- Toothed belt pulley for a robot's wrist drives; the same piece serves motor and driven shafts.
- Belts: HTD 5M, 9 mm wide, 1:1. One is 450 mm long on 175 mm centres, the other 600 mm on 250 mm.
- Datum: the pulley's inner end, distances outwards.
- Shaft: 8 mm with a flat 3.5 mm from its axis; it reaches 16 mm in.
- The belt runs from about 9 to 18 mm.
- A cover lies 21.8 mm out.
- At the driven shaft the belt must slip on over the outer end. At the motor it must be held on both sides.
- 0.32 N m, about 1 N m peak.
- Dry and enclosed; 600 a year.

Belt length and centres fix the teeth: (450 − 2 × 175) / 5 = 20. That gives an outside diameter of 30.7 mm.

Peak belt pull is only about 1 / 0.016 ≈ 63 N, so 6061-T6 is strong enough and keeps the wrist light. The blank is turned and its bore reamed, then the 20 grooves are milled from the open end.

One flange, 36 mm across and 1.5 mm thick, is turned on at the inner side. The outer side stays open, so the belt slips on at the driven shaft. A 22.07 mm step at that end takes a separate pressed-on flange where the motor needs one. This way one piece fits all four places.

The hub is 22 mm across, which gives an M3 set screw 7 mm of metal. The screw bears on the shaft's flat. The pulley is 20 mm long and stays 1.8 mm inside the cover.

The model, in CadQuery:

```python
"""Pulley."""

import cadquery as cq

LEAD = 0.3  # lead-in chamfer
SMALL_SHAFT = 8
PULLEY_TEETH = 20
PULLEY_D = 30.7
GROOVE_WIDTH = 3.1
GROOVE_DEPTH = 2.15

# (diameter, z) points of the half section
PULLEY_BLANK = [
    (SMALL_SHAFT + 2 * LEAD, 0),
    (22 - 2 * LEAD, 0),
    (22, LEAD),
    (22, 7),
    (36 - 2 * LEAD, 7),
    (36, 7 + LEAD),
    (36, 8.5 - LEAD),
    (36 - 2 * LEAD, 8.5),
    (PULLEY_D, 8.5),
    (PULLEY_D, 18.5 - LEAD),
    (PULLEY_D - 2 * LEAD, 18.5),
    (22.07, 18.5),
    (22.07, 20 - LEAD),
    (22.07 - 2 * LEAD, 20),
    (SMALL_SHAFT + 2 * LEAD, 20),
    (SMALL_SHAFT, 20 - LEAD),
    (SMALL_SHAFT, LEAD),
]

blank = (
    cq.Workplane("XZ")
    .polyline([(d / 2, z) for d, z in PULLEY_BLANK])
    .close()
    .revolve(360, (0, 0, 0), (0, 1, 0))
)

# round-bottomed grooves between the teeth, open at the top
grooves = (
    cq.Workplane("XY", origin=(0, 0, 18.5 - 9.7))
    .polarArray(PULLEY_D / 2 - GROOVE_DEPTH + GROOVE_WIDTH, 0, 360, PULLEY_TEETH)
    .slot2D(2 * GROOVE_WIDTH, GROOVE_WIDTH)
    .extrude(9.7 + 2)
)

# M3 set screw hole, from the +Y side of the hub into the bore
screw_hole = cq.Workplane("XZ", origin=(0, 0, 3.5)).circle(3 / 2).extrude(-12)

result = blank.cut(grooves).cut(screw_hole)
```
